Two of these carry the door of a vacuum box, 80 a year. The door must swing, and must also slide straight towards the box when the air presses it home.

Datum: the axis of the upright hinge pin, 8 mm in diameter.
- Door: its outer face lies 1 mm further from the box than the axis, and its edge starts 16 mm away. M5 threads are at 44 and 75 mm from the axis, 13.5 mm above and below the leaf's middle.
- Slide: at least 1 mm towards the box from the latched position, with no free play along the door's width beyond a running fit.
- Pin supports: faces 43.5 mm apart, with a 0.5 mm washer at each.
- Loads: 200 N down and 282 N along the door from weight and a hand on its edge; 255 N square to it when it is shoved against its stop.
- Indoors.

A round hole would make the pin resist the air, so the knuckle has a slot, 9.5 mm long and 8.2 mm wide, square to the door. With the 8 mm pin that gives 1.5 mm of slide and only 0.2 mm of play along the door.

The leaf is milled from 6061-T6. It is 42 mm high, which leaves 0.5 mm of end play between the washers. The plate is 7 mm thick and lies on the door's outer face, and the knuckle is 16 mm deep. A sloped root with 6.5 mm radii joins them and ends short of the door's edge.

The shove against the stop is the worst case. 255 N at 44 mm bends the first row of screw holes. Counting the countersinks at full width, 19.6 mm of metal remains there, and the stress is about 70 MPa against a yield near 275 MPa. Countersunk heads keep the face flush.

The part in CadQuery (millimetres):

```python
"""Hinge leaf."""

import cadquery as cq

KNUCKLE, LEAF_L, LEAF_W, LEAF_T = 16, 90, 42, 7
ROOT_R = 6.5
EYE = KNUCKLE / 2
LEAF_SCREWS = [(y, z) for y in (-44, -75) for z in (-13.5, 13.5)]
M5_CLEAR, M5_SINK = 5.5, 11.2
PIN_D = 8
SLOT_W, SLOT_L = 8.2, 9.5  # in the leaf: the door floats square to its face only
SLOT_X = (PIN_D - SLOT_L) / 2
LEAF_OUTLINE = [(-EYE, EYE, 0), (-EYE, -LEAF_L, 0), (LEAF_T - EYE, -LEAF_L, 0),
                (LEAF_T - EYE, -12, ROOT_R), (EYE, -3, ROOT_R), (EYE, EYE, 3)]


def outline_prism(corners, width):
    """A prism, centred on XY, over a polygon of (x, y, corner radius)."""
    prism = (
        cq.Workplane("XY")
        .polyline([(x, y) for x, y, _ in corners])
        .close()
        .extrude(width / 2, both=True)
    )
    for x, y, radius in corners:
        if radius:
            corner = cq.selectors.NearestToPointSelector((x, y, 0))
            prism = prism.edges("|Z").edges(corner).fillet(radius)
    return prism


slot = (
    cq.Workplane("XY")
    .center(SLOT_X, 0)
    .slot2D(SLOT_L, SLOT_W)
    .extrude(LEAF_W / 2, both=True)
)

result = (
    outline_prism(LEAF_OUTLINE, LEAF_W)
    .cut(slot)
    .copyWorkplane(cq.Workplane("ZY", origin=(-EYE, 0, 0)))
    .pushPoints([(z, y) for y, z in LEAF_SCREWS])
    .cskHole(M5_CLEAR, M5_SINK, 90)
)
```
